A servo's rod must pull a round force sensor with up to 42 N, in line, and this adapter joins the two and closes the sensor's open end. The rod ends in an eye 6 mm thick with a 4.5 mm end radius and a 4.25 mm hole, and widens to 9 mm round 3.7 mm behind the hole's centre; the sensor is 13 mm across, with an M10 x 0.5 thread 3.6 mm deep from its rear face and a 1.5 mm wire hole centred 4.4 mm deep. Five go into each device, 50 a year, for dry indoor use.

All of it is round but the slot, so it is turned from 303 stainless, which cuts cleanly. The cross hole is drilled and tapped M4 while the fork is still solid; the slot comes last.

The fork is 10 mm across with a slot of 6.2 mm for the 6 mm eye. The pin sits 3.5 mm from its end, just clear of the rod's wider part, and the slot is 8.1 mm deep, which leaves 0.1 mm ahead of the eye. A set screw through both tines makes the pin. Beside its hole about 6.6 mm² remain: 42 / 6.6 = 6 MPa.

A 13 mm flange covers the sensor's end. The threaded spigot is 2.8 mm long and stops 0.85 mm short of the wire hole; a relief at its root lets the flange seat. A blade in the slot holds the adapter while the sensor is screwed on.

The model, in build123d:

```python
"""Rod adapter. A fork for the rod's eye; its flange and spigot close the sensor. A blade in the slot holds it while the sensor is screwed on."""

from build123d import *

PIN_D = 4
FORK_D = 10
FORK_L = 12.5
FORK_SLOT = 6.2
FORK_PIN = 3.5
FORK_DEPTH = 8.1
RELIEF_W = 1.1
SENSOR_D = 13
FLANGE_T = 1.5
CELL_THREAD = 10
CELL_RELIEF = 9.3
SPIGOT_L = 2.8
BREAK = 0.3  # on turned edges
UP = (Align.CENTER, Align.CENTER, Align.MIN)
DOWN = (Align.CENTER, Align.CENTER, Align.MAX)


def bar(d, start, end):
    start, end = Vector(start), Vector(end)
    return Solid.make_cylinder(d / 2, (end - start).length, Plane(origin=start, z_dir=end - start))


FORK_END = -FLANGE_T - FORK_L

with BuildPart() as adapter:
    Cylinder(SENSOR_D / 2, FLANGE_T, align=DOWN)
    chamfer(adapter.edges().filter_by(GeomType.CIRCLE), BREAK)
    Cylinder(FORK_D / 2, -FORK_END, align=DOWN)
    chamfer(adapter.edges().sort_by(Axis.Z)[0], BREAK)
    Cylinder(CELL_RELIEF / 2, RELIEF_W, align=UP)
    with Locations((0, 0, RELIEF_W)):
        Cylinder(CELL_THREAD / 2, SPIGOT_L - RELIEF_W, align=UP)
    chamfer(adapter.edges().sort_by(Axis.Z)[-1], BREAK)
    with Locations((0, 0, FORK_END)):
        Box(FORK_D, FORK_SLOT, FORK_DEPTH, align=UP, mode=Mode.SUBTRACT)
    add(bar(PIN_D, (0, -FORK_D, FORK_END + FORK_PIN), (0, FORK_D, FORK_END + FORK_PIN)), mode=Mode.SUBTRACT)  # M4

result = adapter.part
```
